Middle section of a servo housing, 40 x 20 mm outside. It carries the motor, the position sensor and the lower ends of the gear shafts. Heights are from the servo's underside, x from its middle; all axes are at y = 0.

- Joints: cover at 4.25, top case at 23.2. Four M2 screws pass through at (±17.8, ±7.8). Two M1.6 screws come down at (3.5, ±8).
- Motor, 17 diameter x 18, at x -10.2: front face at 21.5, 6 mm pilot, M1.6 threads at y ±6. Its pinion reaches 24.6.
- Sensor at x 10: face at 17.4, 5 mm pilot, screws at (3.9, ±5.1).
- Bearing 6 x 13 x 3.5 at x 10, top face at 23.2; about 440 N at peak.
- Flanged bearing 3 x 7 x 2 at x -11.1, flange resting at 27.25; 80 N.
- Bush, 8 mm, at x -1.5, from 21.5 up.
- A 15 mm wheel turns round the bush's axis at 23.4 to 24.4 and meshes with the motor pinion.
- A 15.2 mm wheel turns round the flanged bearing's axis, underside at 24.6; its hollow, 9 mm wide and up to 28, covers that bearing and its seat.
- Circuit board's top face at 3.2, screws at (10, ±6.7).
- Lead leaves through the end wall at x 20, its middle at 3.85, in a rubber grommet: neck 5.8 wide x 3.1 high, inner flange 7.2 wide.
- 3,000 a year.

Two shafts, a pin and the motor must keep their centre distances under load, so one deck holds all their lower seats. The seats of shafts and pin are milled from 6061-T6 in one holding; the pockets and the motor's pilot follow from below. No mould is needed at 3,000 a year.

Over the motor, the deck is 1.7 mm thick under the wheel and 2.5 in the spigot. The 17.1 mm pocket leaves side walls of 1.45 mm, or 1.05 behind the grooves. The lowest groove hides the cover's joint; five more repeat it.

The flanged bearing stands almost above the motor pinion, so an 8.5 mm bridge rises to 27.25 to carry it. A 15.3 mm nest undercuts the bridge. The 15 mm wheel slides in sideways, and the nest centres it until its pin is pressed in. The spigot for the top case is cut away from x -5 to 10 to let the wheel through.

The flanged bearing stops on its flange, so its seat can be reamed without a square shoulder. Two pillars in the lower bay take the board's screws.

CAD program (CadQuery, mm):

```python
"""Middle case."""

from math import cos, radians, sin
import cadquery as cq

LENGTH = 40
WIDTH = 20
CORNER_R = 1.5
SEAM_Z = 23.2
SEAM_BREAK = 0.1
GROOVES, GROOVE_Z, GROOVE_PITCH, GROOVE_W, GROOVE_DEPTH = 6, 5, 3, 1.5, 0.4
GROOVE_FEET = [GROOVE_Z - GROOVE_W / 2 + k * GROOVE_PITCH for k in range(GROOVES)]
COVER_Z = GROOVE_FEET[0]  # the lowest groove hides the cover's seam
LEAD_IN, EDGE_BREAK, SPIGOT_PLAY = 0.3, 0.15, 0.03
M16 = dict(d=1.6, core=1.25, clear=1.8)
M2 = dict(clear=2.2)
DRILL_PAST = 1.2  # tap drills go this much deeper than the thread
CASE_SCREW_X = 17.8
CASE_SCREW_Y = 7.8
CASE_SCREWS = [(i * CASE_SCREW_X, j * CASE_SCREW_Y) for i in (-1, 1) for j in (-1, 1)]
TOP_SCREW_X = 3.5
TOP_SCREW_Y = 8
TOP_THREAD_L = 3.8
TOP_SCREWS = [(TOP_SCREW_X, j * TOP_SCREW_Y) for j in (-1, 1)]
MOTOR_PINION, WHEEL_1 = dict(module=0.3, teeth=9), dict(module=0.3, teeth=49, tip_d=15)
PINION_2, WHEEL_3 = dict(module=0.4, teeth=9), dict(module=0.4, teeth=39)
PINION_3, OUTPUT_WHEEL = dict(module=0.5, teeth=11), dict(module=0.5, teeth=35)


def centres(pinion, wheel):
    return pinion["module"] * (pinion["teeth"] + wheel["teeth"]) / 2


OUTPUT_X = 10
CENTRE_X = OUTPUT_X - centres(PINION_3, OUTPUT_WHEEL)
SECOND_X = CENTRE_X - centres(PINION_2, WHEEL_3)
MOTOR_X = CENTRE_X - centres(MOTOR_PINION, WHEEL_1)
OUTPUT, CENTRE, SECOND, MOTOR = ([(x, 0)] for x in (OUTPUT_X, CENTRE_X, SECOND_X, MOTOR_X))
OUTPUT_RACE = dict(outside=13, width=3.5, outer_land=11)  # 686
BRIDGE_RACE = dict(outside=7, width=2)  # F683
RACE_FLANGE_T = 0.5
REAM_STOCK = 0.2
REAM_SHORT = 0.5
RACE_FIT, RING_RELIEF = 0.01, 0.1  # the relief keeps a seat's floor off the ring that turns
BUSH_D = 8
MOTOR_Z = 21.5
DECK_Z = 24
END_PLAY = 0.05
BRIDGE_D, BRIDGE_Z, WINDOW_Z, PINION_ROOM_D = 8.5, 27.25, 24.8, 4.2
BRIDGE_RACE_Z = BRIDGE_Z + RACE_FLANGE_T - BRIDGE_RACE["width"]
NEST_D, SPIGOT_GAP = WHEEL_1["tip_d"] + 0.3, (-5, OUTPUT_X)  # the first gear slides along the gap into its nest, which centres it for the pin
GEAR_ROOM_X, GEAR_ROOM_R, OUTPUT_ROOM_R = -10.75, 8.15, 9.1
OUTPUT_Z = SEAM_Z - OUTPUT_RACE["width"]
MOTOR_PILOT_D = 6
MOTOR_SCREW_Y = 6
MOTOR_SCREW_Z = 23.1
SMALL_THREAD_L = 3.8
MOTOR_SPOT_D = 3.4
MOTOR_SCREWS = [(MOTOR_X, j * MOTOR_SCREW_Y) for j in (-1, 1)]
POT_Z = 17.4
POT_PILOT_D = 5
POT_EAR_R = 8
POT_EAR_ANGLE = 140
POT_EARS = [(POT_EAR_R * cos(radians(POT_EAR_ANGLE)), j * POT_EAR_R * sin(radians(POT_EAR_ANGLE))) for j in (-1, 1)]
POT_SCREWS = [(OUTPUT_X + x, y) for x, y in POT_EARS]
PILOT_PLAY, PILOT_SEAT_H = 0.05, 0.9
POCKET_R, MOTOR_WALL, BAY_CORNER_R, PILLAR_D, PILLAR_Y = 8.55, 1, 2.2, 4, 6.7
PILLARS = [(OUTPUT_X, j * PILLAR_Y) for j in (-1, 1)]
SKIRT_R = 9.15
BOARD_Z = 2.2
BOARD_T = 1
BOARD_END_X = 17
SKIRT_Z = BOARD_Z + BOARD_T  # two screws draw the board against skirt and pillars; the motor's pins are soldered after
CORE_D = 1.3
LEAD_Z = BOARD_Z + BOARD_T + CORE_D / 2
GROMMET_W = 5.8
NOTCH_H = 2.8  # lower than the neck, so that closing the cover squeezes the rubber onto the cores by a sixth
NOTCH_ROOF_Z = LEAD_Z + NOTCH_H / 2
GROMMET_GAP_W = 8


def rounds(places, d, z0, z1):
    """Upright cylinders, for holes or posts, between two heights."""
    return cq.Workplane("XY", origin=(0, 0, z0)).pushPoints(places).circle(d / 2).extrude(z1 - z0)


def lead_ins(places, d, z, way, size=EDGE_BREAK):
    """Chamfers for the mouths at height z of holes that run up (way 1) or down (way -1)."""
    cone = cq.Solid.makeCone(d / 2 + size, d / 2, size, cq.Vector(0, 0, 0), cq.Vector(0, 0, way))
    return cq.Workplane("XY", origin=(0, 0, z)).pushPoints(places).eachpoint(lambda loc: cone.moved(loc), True)


def tapped(places, thread, z, way, length):
    """Blind tapped holes."""
    return rounds(places, thread["d"], z, z + way * length).union(
        rounds(places, thread["core"], z, z + way * (length + DRILL_PAST))
    )


def case_block(z0, z1, inset=0):
    return (
        cq.Workplane("XY", origin=(0, 0, z0))
        .box(LENGTH - 2 * inset, WIDTH - 2 * inset, z1 - z0, centered=(True, True, False))
        .edges("|Z")
        .fillet(CORNER_R - inset)
    )


def groove(z):
    """What a groove takes out of the case's wall."""
    return case_block(z, z + GROOVE_W, -1).cut(case_block(z, z + GROOVE_W, GROOVE_DEPTH))


def oblong(x0, x1, r, z0, z1):
    """Round at both ends, about two places on the centre line."""
    return cq.Workplane("XY", origin=((x0 + x1) / 2, 0, z0)).slot2D(x1 - x0 + 2 * r, 2 * r).extrude(z1 - z0)


def skirt_room(z0, z1):
    """The inside of the skirt, with the two pillars that carry the board."""
    return (
        oblong(MOTOR_X, OUTPUT_X, POCKET_R, z0, z1)
        .cut(rounds(PILLARS, PILLAR_D, z0, z1))
        .edges("|Z")
        .filter(lambda e: abs(e.Center().x - OUTPUT_X) < PILLAR_D / 2 and abs(e.Center().y) > PILLAR_Y + 1)
        .fillet(BAY_CORNER_R)
    )


def bay(z0, z1):
    """The room for the electronics, behind the motor's wall."""
    return (
        skirt_room(z0, z1)
        .cut(rounds(MOTOR, 2 * (POCKET_R + MOTOR_WALL), z0, z1))
        .edges("|Z")
        .edges("<X")
        .fillet(BAY_CORNER_R)
    )


def end_gap(width, z0, z1):
    """A way out through the wall at the lead's end."""
    return cq.Workplane("XY", origin=(BOARD_END_X, 0, z0)).box(
        LENGTH / 2 - BOARD_END_X + 1, width, z1 - z0, centered=(False, True, False)
    )


(gap_x0, gap_x1), bridge_d, reamed_z = SPIGOT_GAP, BRIDGE_RACE["outside"] - RACE_FIT, BRIDGE_RACE_Z - END_PLAY
output_d = OUTPUT_RACE["outside"] - RACE_FIT

p = case_block(COVER_Z, SEAM_Z).faces(">Z").edges().chamfer(SEAM_BREAK)
for z in GROOVE_FEET:
    p = p.cut(groove(z))

# Spigots for the top case and the cover
gear_spigot = (
    oblong(GEAR_ROOM_X, CENTRE_X, GEAR_ROOM_R - SPIGOT_PLAY, SEAM_Z, DECK_Z).faces(">Z").edges().chamfer(LEAD_IN)
)
output_spigot = (
    rounds(OUTPUT, 2 * (OUTPUT_ROOM_R - SPIGOT_PLAY), SEAM_Z, DECK_Z).faces(">Z").edges().chamfer(LEAD_IN)
)
gap = cq.Workplane("XY", origin=(gap_x0, 0, SEAM_Z)).box(
    gap_x1 - gap_x0, WIDTH, DECK_Z - SEAM_Z, centered=(False, True, False)
)
skirt = oblong(-OUTPUT_X, OUTPUT_X, SKIRT_R, SKIRT_Z, COVER_Z).faces("<Z").edges().chamfer(EDGE_BREAK)
p = (
    p.union(gear_spigot.cut(gap))
    .union(output_spigot.cut(gap))
    .union(skirt)
    .cut(skirt_room(SKIRT_Z, COVER_Z))
    .cut(end_gap(GROMMET_GAP_W, SKIRT_Z, COVER_Z))
    .cut(end_gap(GROMMET_W, COVER_Z, NOTCH_ROOF_Z))
)

# Bridge over the motor pinion, with the seat of the second shaft's bearing; the first wheel's nest undercuts it
p = (
    p.union(rounds(SECOND, BRIDGE_D, DECK_Z, BRIDGE_Z))
    .cut(rounds(CENTRE, NEST_D, SEAM_Z, WINDOW_Z))
    .cut(rounds(MOTOR, PINION_ROOM_D, MOTOR_Z, WINDOW_Z))
    .cut(rounds(SECOND, bridge_d, reamed_z, BRIDGE_Z))
    .cut(rounds(SECOND, bridge_d - REAM_STOCK, reamed_z - REAM_SHORT, reamed_z))
    .cut(lead_ins(SECOND, bridge_d, BRIDGE_Z, -1))
)

# Seats of the lower output bearing and the lower bush
p = (
    p.cut(rounds(OUTPUT, OUTPUT_RACE["outside"] + 2 * LEAD_IN, SEAM_Z, DECK_Z))
    .cut(rounds(OUTPUT, output_d, OUTPUT_Z, SEAM_Z))
    .cut(rounds(OUTPUT, OUTPUT_RACE["outer_land"], OUTPUT_Z - RING_RELIEF, OUTPUT_Z))
    .cut(lead_ins(OUTPUT, output_d, SEAM_Z, -1, LEAD_IN))
    .cut(rounds(CENTRE, BUSH_D, MOTOR_Z, SEAM_Z))
    .cut(lead_ins(CENTRE, BUSH_D, SEAM_Z, -1))
)

# Pockets for motor and electronics, and the pilots of motor and potentiometer
p = (
    p.cut(rounds(MOTOR, 2 * POCKET_R, COVER_Z, MOTOR_Z))
    .cut(rounds(MOTOR, MOTOR_PILOT_D + PILOT_PLAY, MOTOR_Z, MOTOR_Z + PILOT_SEAT_H))
    .cut(bay(COVER_Z, POT_Z))
    .cut(rounds(OUTPUT, POT_PILOT_D + PILOT_PLAY, POT_Z, OUTPUT_Z))
)

# Screws
p = (
    p.cut(rounds(CASE_SCREWS, M2["clear"], COVER_Z, SEAM_Z))
    .cut(rounds(MOTOR_SCREWS, M16["clear"], MOTOR_Z, DECK_Z))
    .cut(rounds(MOTOR_SCREWS, MOTOR_SPOT_D, MOTOR_SCREW_Z, DECK_Z))
    .cut(rounds(POT_SCREWS, M16["d"], POT_Z, SEAM_Z))
    .cut(tapped(TOP_SCREWS, M16, SEAM_Z, -1, TOP_THREAD_L))
    .cut(tapped(PILLARS, M16, SKIRT_Z, 1, SMALL_THREAD_L))
)

result = p
```
